Between a router's vertical slide and its spindle clamp goes a plate that also works the home switch and keeps chips off the shafts behind. Quantity: 400 a year.

Datum: the top middle of the slide's front face; x forward, y across, z up.

- Slide: 94 wide and 61 high, with M4 threads at y ±20.5, z -11; M5 threads at y ±15.5, z -34 and -54; 4 mm dowel holes at y ±38, z -44.
- Clamp: 94 wide, z -19 to -69. Its M5 screws go on into the slide, and the same dowels must square it to the slide.
- Switch lever at x 9.4 to 13, to be pressed by the top edge at z 0.
- The opening to shield is 132 high. Its lower sill stands 2 behind the front face.
- With the slide fully down, the work table comes up to z -160. At the ends of the cross travel, fixed brackets under the plate's side edges come up to z -120.5.
- Peak: 100 N rearward, at z -150.

The switch sets the thickness. Its lever begins 9.4 mm ahead of the slide, so a plate thinner than that would miss it. At 12 mm the top edge covers 2.6 mm of the lever.

The clamp's screws pass through 5.5 mm holes into the slide, so the plate is squeezed between the two and hardly bends. Two dowels are pressed right through it and stand out on both sides. They carry the slide's alignment to the clamp.

Two M4 screws hold the plate by itself, so the clamp can come off without it. Their heads lie in counterbores 6.5 deep.

At 120 high, the plate covers most of the 132 mm opening when the slide is up, slips past the sill with 2 mm to spare, and when down stays 0.5 above the brackets and 40 above the table. It is milled from 6061-T6 flat bar, since both faces must be flat and parallel.

CAD program (CadQuery, mm):

```python
"""Slide plate.

The origin is the brief's datum, but x points rearward here: the plate's front face lies at x = -12.
"""

import cadquery as cq

FRONT = (-1, 0, 0)
BOTH = (-1, 1)
CLEARANCE = {3: 3.4, 4: 4.5, 5: 5.5, 6: 6.6, 8: 9}
COUNTERBORE = {4: 8, 5: 10, 6: 11}


def row(count, pitch):
    return [(k - (count - 1) / 2) * pitch for k in range(count)]


PRESS = 0.02
DOWEL_D = 4
CARRIAGE_W = 94
SLIDE_PLATE_T = 12
SLIDE_PLATE_H = 120
CLAMP_DOWN = 44
SADDLE_BOLT_SPOTS = [(a * 15.5, b * 10) for a in BOTH for b in BOTH]
SADDLE_PINS = row(2, 76)
SLIDE_PLATE_SPOTS = [(s * 20.5, -11) for s in BOTH]

# Seen from the front: local x runs along -y, local y along z
front_face = cq.Workplane(cq.Plane(origin=(-SLIDE_PLATE_T, 0, 0), xDir=(0, -1, 0), normal=FRONT))

result = (
    cq.Workplane("XY")
    .box(SLIDE_PLATE_T, CARRIAGE_W, SLIDE_PLATE_H)
    .translate((-SLIDE_PLATE_T / 2, 0, -SLIDE_PLATE_H / 2))
    .copyWorkplane(front_face)
    .pushPoints([(-y, z) for y, z in SLIDE_PLATE_SPOTS])
    .cboreHole(CLEARANCE[4], COUNTERBORE[4], 6.5)
    .pushPoints([(-y, z - CLAMP_DOWN) for y, z in SADDLE_BOLT_SPOTS])
    .hole(CLEARANCE[5])
    .pushPoints([(-y, -CLAMP_DOWN) for y in SADDLE_PINS])
    .hole(DOWEL_D - PRESS)
)
```
